When a hub's right locknut is tightened, friction can drag the bearing cone round with it and spoil the bearing play. Put something between them that can't turn. The axle is 10.32 mm with two flats, 8 mm apart, that start level with the cone's outer face. That face is 16.6 mm across and the nut's is 14.6 mm. The cone's face and the nut's inner face are 1 mm apart when locked. A 30.5 mm bore turns around the joint. It gets wet at times. We need 20,000 a year.

A flat washer keyed on the axle is enough: the nut rubs on it, and the flats take the friction instead of the cone. The hole copies the axle's section with 0.2 mm of play, 8.2 mm across the flats and 10.52 mm across the rounds, so the washer slides on by hand but can hardly turn.

The gap sets the thickness at 1 mm. With so little metal bearing on the flats, soft sheet could be bruised at the corners, so the washer is spring steel. An outside diameter of 18 mm covers both faces and stays well clear of the turning bore.

It is pierced and blanked from hard strip in one stroke, which keeps hole and rim true to each other. Tumbling takes off the burr, and blackening with a film of oil gives modest protection.

The model, in FreeCAD:

```python
"""Lockwasher. Keyed on the axle's flats, so that the locknut doesn't drag the cone round."""

import FreeCAD as App
import Part
from FreeCAD import Vector

AXLE_D = 10.32
AXLE_FLATS = 8
WASHER_D, WASHER_T, WASHER_PLAY = 18, 1, 0.2


def double_d(diameter, flats, height):
    slab = Part.makeBox(flats, 2 * diameter, height, Vector(-flats / 2, -diameter, 0))
    return Part.makeCylinder(diameter / 2, height).common(slab)


result = Part.makeCylinder(WASHER_D / 2, WASHER_T).cut(
    double_d(AXLE_D + WASHER_PLAY, AXLE_FLATS + WASHER_PLAY, WASHER_T)
)
Part.show(result)
```
